Purpose: carry a small controller board on a rig's plate, and close its case from below. Origin: the board's centre, on the plate's top.

Interfaces
- Board: 28 mm (x) × 58 mm (y) × 1.6 mm, corners of 2 mm radius, top face at z = 5.8. Its 2.7 mm holes at (±10.5, ±25.5) lie over M2.5 threads in the plate. Solder tails stand out 1.2 mm below.
- Cover: 32.4 × 62.4 mm outside. Its rim ends at z = 6.0, with a rebate inside, 30.8 × 60.8 mm, up to z = 7.2.
- USB-C plug: enters from +x at y = −13, z = 7.4; its grip is 12.35 × 6.5 mm.
- Motor plug: enters from +y at x = 0, from z = 5.8; 7.8 × 2.54 mm, with a 0.7 mm key on top at x = −2.54.

Conditions
- Drops of water may land on the case.
- 20 a year.

The tray follows the board's outline with a 0.4 mm gap and 1.8 mm walls, which gives the cover's 32.4 × 62.4 mm. The floor is 1.8 mm thick.

Four pillars, 5.6 mm across and 4.2 mm high, put the board's top at 5.8 mm. That leaves 2.4 mm under the board, twice the length of the solder tails. Holes of 2.9 mm run through the pillars, so long screws from above can clamp cover, board and tray to the plate together.

The wall stops at 5.8 mm. From there a lip, 0.8 mm thick and 1.2 mm high, enters the cover's rebate with 0.2 mm of play. A drop running down the outside meets a step, not a straight gap; it is no seal.

Both plugs straddle the joint, so the tray holds the lower part of each opening: 13.4 mm wide for USB-C and 8.6 mm for the motor plug.

It is resin printed on its floor, as 20 a year don't justify a mould.

CAD program (FreeCAD, mm):

```python
"""Tray."""

import FreeCAD as App
import Part
from FreeCAD import Vector

FIXING_HOLE_D = 2.9
BOX_H = 14.4
BOX_WALL = 1.8
BOX_GAP = 0.4
BOX_JOINT = 5.8
BOX_LIP = 1.2
BOX_LIP_T = 0.8
BOARD_W = 28
BOARD_L = 58
BOARD_T = 1.6
BOARD_CORNER = 2
BOARD_Z = 4.2
BOARD_HOLES = [(x, y) for x in (-10.5, 10.5) for y in (-25.5, 25.5)]
PILLAR_D = 5.6
USB_Y, USB_Z, USB_WINDOW = -13, 1.6, (13.4, 7.4)  # USB-C plug, 12.35 x 6.5 over its grip
HEADER_PITCH = 2.54
PLUG_W = 7.8
PLUG_KEY = 0.7


def round_edges(box, axis, radius):
    """The box with its edges along axis rounded."""
    edges = [e for e in box.Edges if abs(e.tangentAt(e.FirstParameter).dot(axis)) > 0.99]
    return box.makeFillet(radius, edges)


def box_outline(outset, height, z=0):
    """The board's outline, grown by outset and raised to height from z."""
    width, length = BOARD_W + 2 * outset, BOARD_L + 2 * outset
    block = Part.makeBox(width, length, height, Vector(-width / 2, -length / 2, z))
    return round_edges(block, Vector(0, 0, 1), BOARD_CORNER + outset)


def plug_windows():
    """Ways through the walls for the USB-C plug and for the servo plug with its key."""
    top = BOARD_Z + BOARD_T
    usb_w, usb_h = USB_WINDOW
    usb = Part.makeBox(2 * BOX_WALL, usb_w, usb_h,
                       Vector(BOARD_W / 2, USB_Y - usb_w / 2, top + USB_Z - usb_h / 2))
    usb = round_edges(usb, Vector(1, 0, 0), BOARD_CORNER)

    plug_w = PLUG_W + 2 * BOX_GAP
    plug = Part.makeBox(plug_w, 2 * BOX_WALL, HEADER_PITCH + 2 * BOX_GAP,
                        Vector(-plug_w / 2, BOARD_L / 2, top - BOX_GAP))
    key_w = PLUG_KEY + 2 * BOX_GAP
    key = Part.makeBox(key_w, 2 * BOX_WALL, HEADER_PITCH + PLUG_KEY + 2 * BOX_GAP,
                       Vector(-HEADER_PITCH - key_w / 2, BOARD_L / 2, top - BOX_GAP))
    return [usb, plug.fuse(key).removeSplitter()]


outside = box_outline(BOX_GAP + BOX_WALL, BOX_JOINT)
inside = box_outline(BOX_GAP, BOX_H, BOX_WALL)
lip = box_outline(BOX_GAP + BOX_LIP_T, BOX_JOINT + BOX_LIP)

tray = outside.fuse(lip).cut(inside)
pillars = [Part.makeCylinder(PILLAR_D / 2, BOARD_Z, Vector(x, y, 0)) for x, y in BOARD_HOLES]
holes = [Part.makeCylinder(FIXING_HOLE_D / 2, BOARD_Z + 2, Vector(x, y, -1)) for x, y in BOARD_HOLES]
tray = tray.multiFuse(pillars).removeSplitter()
tray = tray.cut(holes + plug_windows())

result = tray.removeSplitter()
Part.show(result)
```
